Centres the rotor of a drone's outrunner motor in two ball bearings. Heights count from the motor's mounting face toward the propeller. The bearings have 10 mm bores (0/-0.008) and lie from -1.5 to 3.5 mm and from 21 to 26 mm. The rotor must slide in by hand, because nothing can support the first inner ring during pressing. A wave washer, 0.9 mm high when free and squeezed to about 0.5 mm, and a DIN 6799 size 8 clip go behind the first bearing.

The rotor's hub has a 10 mm bore from 26 to 34 mm, with a 0.5 mm chamfer at 34 mm, then a recess 14 mm across and 2 mm deep. The propeller's 10 mm bore follows from 36 to 46 mm. Thrust and torque pass through the hub, not this part, but the 0.23 kg rotor hangs from it. A cover stands at -5.8 mm. It runs at up to 4,500 rpm in damp air; 240 a year.

Three fits share one axis, so they are ground in one set-up after turning and hardening. That is done between centres: with plain ends the shaft would have to be turned round in a chuck, and the fits on the two sides of the flange would no longer share their axis. So each end has a 60° centre hole, 2 mm in the drilled part, 4 mm across at the mouth and 4.5 mm deep in all, made before the shaft is hardened. Under the clip's groove it leaves 3 mm of steel all round.

- **Journal:** 9.99 mm h5, from -5 to 26 mm. In the bearings it has 0.002 to 0.016 mm of play, so it slides in and the wave washer can preload the rings.
- **Hub seat:** 10.03 mm, from 26 to 34 mm, a press fit in the rotor's bore.
- **Propeller pilot:** 9.95 mm, up to 44 mm, so the propeller goes on by hand.

A flange 13 mm across and 1.4 mm thick sits in the hub's recess. The hanging rotor can't slip off past it, even if the press fit lets go. Its roots have 0.5 mm fillets.

The clip's groove is 8 mm in diameter and starts at -2 mm, just behind the washer. The end at -5 mm clears the cover by 0.8 mm.

I choose 420 stainless because it resists damp and hardens to about 50 HRC. The inner rings can creep on a sliding fit, and a soft journal would wear.

The model, in OpenSCAD:

```openscad
// Shaft.

$fn = 96;
eps = 0.01;

edge = 0.5;
pilot_h = 1.5;
stator_z = 11;
stator_h = 15;
base_l = stator_z + stator_h;
shim_t = 0.5;
clip_t = 1;
clip_groove = 8;  // DIN 6799 8
clip_z = -pilot_h - shim_t - clip_t;
shaft_start = -5;
shaft_end = 44;
shaft_press_d = 10.03;
shaft_pilot_d = 9.95;
shaft_journal_d = 9.99;  // h5: it slides through both inner rings, so that the wave washer preloads them
shaft_flange_d = 13;
shaft_flange_t = 1.4;
shaft_fillet = 0.5;
// centre holes, which carry the shaft while its fits are ground
centre_d = 2;
centre_mouth = 4;
centre_deep = 4.5;
centre_cone = (centre_mouth - centre_d) / 2 * sqrt(3);  // depth of the 60 degree part
bell_recess_z = 34;

r = shaft_journal_d / 2;
press = shaft_press_d / 2;
pilot = shaft_pilot_d / 2;
groove = clip_z - 0.05;
flange = shaft_flange_d / 2;
flange_top = bell_recess_z + shaft_flange_t;

// Points of a quarter arc about c, from angle a to angle b
function arc(c, radius, a, b, steps = $fn / 4) =
    [for (i = [0:steps]) let (t = a + (b - a) * i / steps) c + radius * [cos(t), sin(t)]];

// A centre hole that goes up from z = 0
module centre_hole() {
    rotate_extrude()
        polygon([[0, -eps], [centre_mouth / 2, -eps], [centre_mouth / 2, 0], [centre_d / 2, centre_cone],
                 [centre_d / 2, centre_deep], [0, centre_deep]]);
}

module shaft() {
    difference() {
        rotate_extrude()
            polygon(concat(
                [[0, shaft_start], [r - 0.3, shaft_start], [r, shaft_start + 0.3], [r, groove], [clip_groove / 2, groove],
                 [clip_groove / 2, clip_z + clip_t], [r, clip_z + clip_t], [r, base_l], [press, base_l]],
                arc([press + shaft_fillet, bell_recess_z - shaft_fillet], shaft_fillet, 180, 90),
                [[flange, bell_recess_z], [flange, flange_top]],
                arc([pilot + shaft_fillet, flange_top + shaft_fillet], shaft_fillet, 270, 180),
                [[pilot, shaft_end - edge], [pilot - edge, shaft_end], [0, shaft_end]]
            ));
        translate([0, 0, shaft_start]) centre_hole();
        translate([0, 0, shaft_end]) mirror([0, 0, 1]) centre_hole();
    }
}

shaft();
```
